The left outer skin of a toy puppy's body slides on sideways over the finished drive, and a child grips it.

Datum, mm: x rearward, y left from the seam, z up from the floor.
- Drive cover: flat at y 27, with 2.2 mm screws at x/z 37/31 and 50/43.5.
- Hind leg: swings 50 degrees about 70/25, outside y 30.5; only its paw, below the body, reaches in to y 21.5.
- Front leg: an 11.6 mm round lug about 7.5/33.5, y 19.25 to 25.5, turning 30 degrees.
- Head: a fixed rounded form that enters the front.
- Power knob: 9 × 6, travel 3 across the seam, at −6/0/28.
- Battery door: underneath, x 19.5 to 76.5, y up to 16.6, its front edge swinging.
- Tail neck: 9 square at z 38. Below it a case nub, 3 high and 4 wide, at z 27.
- Right-hand shell: a rebate from 0.9 inside the outline, 1.4 deep.
- 100,000 a year, dropped from tables.

This is a skin over a drive that already carries the loads, so it needs toughness and good fits more than strength. ABS, injection moulded with a 2 mm wall and 1 degree of draft, gives both.

The hind leg needs a large arch in the side. The mould's halves shut on each other round it and round the front leg's notch, so those edges lean 4 degrees. The two screws lie inside the arch. Lugs 9 mm wide and 2.6 mm thick reach in from its edge to rest on the cover at y 27, with 1.5 mm of plastic under each screw head. The folded hind leg hides them.

Under the belly a cut from x 35 to 75.8 joins the arch to the door's opening. If it started at x 56, it would leave a tongue between the two, 2 mm square and 21 mm long, that is held only at its front end. At ABS's 40 MPa such a tongue bears 40 × 1.33 / 21 = 2.5 N at its tip, so a child's finger can snap it off, and the piece is small enough to swallow. The right-hand shell needs the same cut from x 35, which is asked of its designer.

Along the seam a lip, 0.9 mm thick and 1.2 mm high, enters the other shell's rebate with 0.1 mm of gap, so the right-hand edge can't be pressed in past this one. Nothing backs the lip from inside, so against a thumb this edge has only its own stiffness. Half openings in the seam clear the head by 0.3 mm, and the knob, tail neck and nub by 0.25 mm. The door gets 0.4 mm more at its front edge for its swing.

The part in build123d (millimetres):

```python
"""Left trunk shell. Here y runs to the dog's right, so the brief's y 27 is y -27 in the model."""

import math
from bisect import bisect
from functools import cache
from build123d import *

SIDE = Plane.XZ                                  # sketches in (x, z); heights run to the dog's left
DRAFT = 1.0
SHUT_DRAFT = 3.0
WINDOW_DRAFT = 4.0                               # edges of the deep windows, where the mould's halves shut on each other
WALL = 2.0
THIN = 1.6
PLAY = 0.1
LIP_FROM, LIP_TO, LIP_HIGH = 1.0, 1.9, 1.2       # stepped lip along the seams
CLEAR_D = 2.5
WELL_D = 5.0
HEAD_OUTLINE = ((43, 93), (30, 121), (2, 136), (-27, 133), (-45, 111), (-52, 78), (-44, 50), (-20, 38), (12, 41), (36, 63))
HEAD = (HEAD_OUTLINE, (10, 72, 50), 2.07, ())
TRUNK = (((94, 40), (81, 63), (54, 76), (22, 75), (-3, 59), (-12, 39), (-1, 19), (25, 9), (60, 9), (86, 20)), (51, 40, 37), 2.12, ())
ARCH, ARCH_FLOOR, COLLAR_GAP = ((85, 12), (83, 31), (72, 44), (54, 52), (36, 46), (29, 30), (33, 8), (60, 0)), 18.8, 0.3
ARCH_INSET = 0.4                                 # at its floor the arch stands this far inside that outline
ROCKER_NOTCH = ((35, 75.8), (10, 21.5))          # it starts at the arch's front edge, so that no tongue is left beside the door
SHOULDER_NOTCH, NOTCH_FLOOR = ((-14, 14), (14.2, 14), (14.2, 35.2), (10.3, 39.8), (-14, 39.8)), 18.3
SHELL_SCREWS, SHELL_LUG = ((37, 31, 180), (50, 43.5, 100)), (9, 1.5, 2.6)   # (x, z, way to the arch's edge); width, screw seat, thickness
CHEST_AT = (-6, 0, 28)
KNOB = (9, 6)
KNOB_TRAVEL = 3
TAIL_NECK = 9
NECK_Z = 38
TAIL_SOCKET = ((74, 83.5), (30.7, 44.4))         # the gear case holds the tail's flange, beside a screw
REAR_NUB = (89.5, 27, 3, 2)                      # tip x, z, height, half width
DOOR_X = (19.5, 76.5)
DOOR_HALF = 16.6
DOOR_SWING = 0.4                                 # more room at the hooked edge, which swings ahead as the screw is undone
CASE_HALF = 19
COVER_FACE = 27
COVER_OUTLINE = ((29, 28), (38, 19.5), (52, 16.3), (62, 16.3), (72, 17.6), (76.7, 21.2), (78, 28), (73.5, 44), (69.5, 50.5), (63, 53.6), (38.5, 55.4), (29, 39))
CASE_SCREWS = ((9.5, 23, 56), (41, 67.5, -66), (73.5, 57.5, 211), (79.8, 28.4, 158))
RUN = 0.25
SHOULDER = (7.5, 33.5)
TRUNNION_D = 9.2


def tan(degrees):
    return math.tan(math.radians(degrees))


def polar(centre, radius, degrees):
    return centre[0] + radius * math.cos(math.radians(degrees)), centre[1] + radius * math.sin(math.radians(degrees))


def point(centre, left=0.0):
    return [centre[0], -left, centre[1]]


def spline_points(poles, steps=6):
    """Points along the closed cubic spline with these poles."""
    points = []
    for i in range(len(poles)):
        near = [Vector(poles[(i + j - 1) % len(poles)]) for j in range(4)]
        for t in (k / steps for k in range(steps)):
            shares = ((1 - t) ** 3, 3 * t ** 3 - 6 * t * t + 4, 3 * (t + t * t - t ** 3) + 1, t ** 3)
            points.append(sum((p * (s / 6) for p, s in zip(near, shares)), Vector()))
    return points


def outline(poles, out=0.0):
    """The face inside that spline (poles anticlockwise), grown by out."""
    p = spline_points(poles)
    grown = [p[i] + (p[(i + 1) % len(p)] - p[i - 1]).cross(Vector(0, 0, 1)).normalized() * out for i in range(len(p))]
    return Face(Wire([Edge.make_spline(grown, periodic=True)]))


@cache
def surface(form, lean):
    """A function that gives the form's point in a direction from the foot of its crown."""
    poles, (cx, cy, height, *depth), full, lumps = form
    rim = sorted((math.atan2(p.Y - cy, p.X - cx), math.hypot(p.X - cx, p.Y - cy)) for p in spline_points(poles, 60))
    angles, radii = zip((rim[-1][0] - math.tau, rim[-1][1]), *rim, (rim[0][0] + math.tau, rim[0][1]))

    def point(dx, dy, dz):
        angle = math.atan2(dy, dx)
        i = min(bisect(angles, angle), len(angles) - 1)
        across = math.hypot(dx, dy) / (radii[i - 1] + (radii[i] - radii[i - 1]) * (angle - angles[i - 1]) / (angles[i] - angles[i - 1]))
        up = dz / (depth[0] if depth and dz < 0 else height)
        draft = full * lean * height / (sum(radii) / len(radii)) * up / math.hypot(across, up)
        reach = (across ** full * (1 + draft) + abs(up) ** full) ** (-1 / full)
        x, y, z = cx + dx * reach, cy + dy * reach, dz * reach
        rise = sum(h * math.exp(-((x - lx) / a) ** 2 - ((y - ly) / b) ** 2) for lx, ly, a, b, h in lumps)
        return Vector(x, y, z + rise * math.tanh(z / 10))
    return point


def skin_point(form, way, out=0.0, lean=0.0):
    """The point that lies out above the form in that direction, and the normal there."""
    point, way = surface(form, lean), way.normalized()
    u = way.cross(Vector(0.3, 0.5, 0.81) if abs(way.Z) < 0.5 else Vector(1, 0, 0)).normalized() * 0.01
    v = way.cross(u)
    normal = (point(*(way + u)) - point(*(way - u))).cross(point(*(way + v)) - point(*(way - v))).normalized()
    return point(*way) + normal * out, normal


@cache
def dome(form, out=0.0, at=Plane.XY, past=0.0, toward=(0, 0, 1), lean=tan(DRAFT)):
    """The solid under a form, grown by out and continued by past below its base; toward picks another half of the whole body."""
    poles, (cx, cy, height, *_), _, lumps = form
    size = [(max(p[i] for p in poles) - min(p[i] for p in poles)) / 2.2 for i in (0, 1)] + [height]
    base, cells = Plane((cx, cy, 0), z_dir=toward), 72 if lumps else 36
    grid = []
    for u in (1.22 * (2 * i / cells - 1) for i in range(cells + 1)):
        grid.append([])
        for v in (1.22 * (2 * j / cells - 1) for j in range(cells + 1)):
            tilt, turn = math.hypot(u * math.sqrt(1 - 0.14 * v * v), v * math.sqrt(1 - 0.14 * u * u)) * math.pi / 2, math.atan2(v, u)
            way = (base.x_dir * math.cos(turn) + base.y_dir * math.sin(turn)) * math.sin(tilt) + base.z_dir * math.cos(tilt)
            grid[-1].append(skin_point(form, Vector(*(w * s for w, s in zip(way, size))), out, lean)[0])
    sheet = Face.make_surface_from_array_of_points(grid, tol=0.04 if lumps else 0.02, min_deg=3)
    return at * smaller(block((-150, 150), (-150, 150), (-past, 150), base), sheet)


def smaller(solid, sheet):
    """The smaller of the two solids into which a sheet cuts a solid."""
    return min(Compound(list(solid.split(sheet, Keep.ALL))).solids(), key=lambda s: s.volume)


def prism(face, start, end, at=Plane.XY):
    """A face of the XY plane, drawn straight from height start to end."""
    return at * Solid.extrude(face.face().moved(Location((0, 0, start))), (0, 0, end - start))


def polygon(points, radius=0.0, out=0.0):
    """A face with these corners, rounded, and grown by out."""
    edge = Wire.make_polygon(points)
    edge = edge.offset_2d(out, kind=Kind.INTERSECTION) if out else edge
    face = Face(edge)
    return face.fillet_2d(radius + out, face.vertices()) if radius else face


def tapered(face, start, end, angle=DRAFT, at=Plane.XY):
    """A face drawn from height start, where it has its size, to end; it grows on the way by the draft angle."""
    near = face.outer_wire()
    far = near.offset_2d(abs(end - start) * tan(angle), kind=Kind.INTERSECTION)
    return at * Solid.make_loft([near.moved(Location((0, 0, start))), far.moved(Location((0, 0, end)))], ruled=True)


def flared(poles, start, end, angle, out=0.0, at=Plane.XY):
    """A spline outline drawn from height start to end; it grows on the way by the draft angle."""
    rims = [outline(poles, out + abs(h - start) * tan(angle)).outer_wire().moved(Location((0, 0, h))) for h in (start, end)]
    return at * Solid.make_loft(rims, ruled=True)


def slot(centre, way, long, wide):
    """A face with round ends that reaches from centre that far along a way."""
    return polygon([polar(polar(centre, u, way), v, way + 90) for u, v in ((-wide / 2, -wide / 2), (long, -wide / 2), (long, wide / 2), (-wide / 2, wide / 2))], wide / 2 - 0.2)


def pin(centre, d, start, end, angle=0.0, at=Plane.XY):
    """A round pin, boss or hole of diameter d at height start; it grows toward end by the draft angle."""
    foot, long = Plane((*centre[:2], start), (1, 0, 0), (0, 0, end - start)), abs(end - start)
    return at * (Solid.make_cone(d / 2, d / 2 + long * tan(angle), long, foot) if angle else Solid.make_cylinder(d / 2, long, foot))


def block(xs, ys, zs, at=Plane.XY):
    return at * Solid.make_box(xs[1] - xs[0], ys[1] - ys[0], zs[1] - zs[0], Plane((xs[0], ys[0], zs[0])))


def rectangle(xs, ys):
    return polygon(((xs[0], ys[0]), (xs[1], ys[0]), (xs[1], ys[1]), (xs[0], ys[1])))


def tangent_plane(form, near, x_dir=None, lean=0.0):
    """The plane that touches a side form near that point; on the seam its x runs to the dog's right."""
    point, normal = skin_point(form, SIDE.to_local_coords(Vector(near)) - Vector(*form[1][:2], 0), 0, lean)
    origin, normal = SIDE.from_local_coords(point), SIDE.from_local_coords(normal)
    return Plane(origin, Vector(x_dir) - normal * normal.dot(Vector(x_dir)) if x_dir else (0, 1, 0), normal)


def seam_lip(form):
    return prism(outline(form[0], -LIP_FROM) - outline(form[0], -LIP_TO), -LIP_HIGH, 0, SIDE)


CHEST = tangent_plane(TRUNK, CHEST_AT)


def hip_arch(out=0.0):
    return flared(ARCH, ARCH_FLOOR - out, 40, WINDOW_DRAFT, out - ARCH_INSET, SIDE)


def shoulder_notch(out=0.0):
    return tapered(polygon(SHOULDER_NOTCH, 5, out), NOTCH_FLOOR - out, 40, WINDOW_DRAFT, SIDE)


def cover_passage():
    """The shell slides on over the link cover and the shoulder's boss."""
    return [*(tapered(face, ARCH_FLOOR + 1, floor, DRAFT, SIDE) for face, floor in ((polygon(COVER_OUTLINE, 3, RUN), 4), (rectangle(*ROCKER_NOTCH), 12))), shoulder_boss(RUN)]


def shoulder_boss(out=0.0):
    return pin(SHOULDER, TRUNNION_D + RUN + 2 * (THIN + PLAY + out), CASE_HALF + 4 * out, 0, DRAFT, SIDE)


def shell_lugs(start, end, out=0.0, angle=0.0):
    faces = [slot(at, at[2], 10, SHELL_LUG[0] + 2 * out) for at in SHELL_SCREWS]
    return [tapered(face, start, end, angle, SIDE) if angle else prism(face, start, end, SIDE) for face in faces]


def door_outline(out=0.0, ahead=0.0):
    x0, x1, taper = DOOR_X[0] - ahead, DOOR_X[1], DOOR_HALF * tan(WINDOW_DRAFT)
    return polygon(((x0, 0), (x0 + taper, -DOOR_HALF), (x1 - taper, -DOOR_HALF), (x1, 0), (x1 - taper, DOOR_HALF), (x0 + taper, DOOR_HALF)), 2.5, out)


def tail_neck(xs, out=0.0, angle=DRAFT):
    half = TAIL_NECK / 2 + out
    return tapered(rectangle(xs, (NECK_Z - half, NECK_Z + half)), half, -2, angle, SIDE)


def rear_nub(out=0.0):
    tip, z, high, half = REAR_NUB
    return tapered(polygon(((CASE_SCREWS[-1][0] + 1.5, z - high / 2), (tip, z - high / 2), (tip, z + high / 2), (CASE_SCREWS[-1][0] + 1.5, z + high / 2)), 0.8, out), half + out, -2, DRAFT, SIDE)


def trunk_openings(out=0.0):
    """Notches in the seam for the head, the chest knob, the tail, the case's nub and the battery door."""
    with BuildSketch(mode=Mode.PRIVATE) as knob:
        SlotOverall(KNOB[0] + KNOB_TRAVEL + 2 * (RUN + out), KNOB[1] + 2 * (RUN + out))
    return [dome(HEAD, COLLAR_GAP + out, SIDE, 2), prism(knob.sketch, -4, 1, CHEST), tail_neck((TAIL_SOCKET[0][1], 93), RUN + out, SHUT_DRAFT), rear_nub(RUN + out), prism(door_outline(RUN + out, DOOR_SWING), 5, 24)]


@cache
def trunk_half():
    """What the two trunk shells share, on the left."""
    with BuildPart() as shell:
        add(dome(TRUNK, 0, SIDE))
        with BuildPart(mode=Mode.SUBTRACT):   # the room inside
            add(dome(TRUNK, -WALL, SIDE, 1))
            add([lug & hip_arch(WALL + 0.2) for lug in shell_lugs(COVER_FACE, 40, 0, DRAFT)], mode=Mode.SUBTRACT)
        add(hip_arch() - shell_lugs(10, COVER_FACE + SHELL_LUG[2], PLAY), mode=Mode.SUBTRACT)
        add([shoulder_notch(), *cover_passage()], mode=Mode.SUBTRACT)
        add([pin(at, d, start, 30, 0, SIDE) for at in SHELL_SCREWS for d, start in ((CLEAR_D, COVER_FACE - 1), (WELL_D, COVER_FACE + SHELL_LUG[1]))], mode=Mode.SUBTRACT)
    return shell.part


with BuildPart() as shell:
    add(trunk_half())
    add(seam_lip(TRUNK))
    add(trunk_openings(), mode=Mode.SUBTRACT)

result = shell.part
```
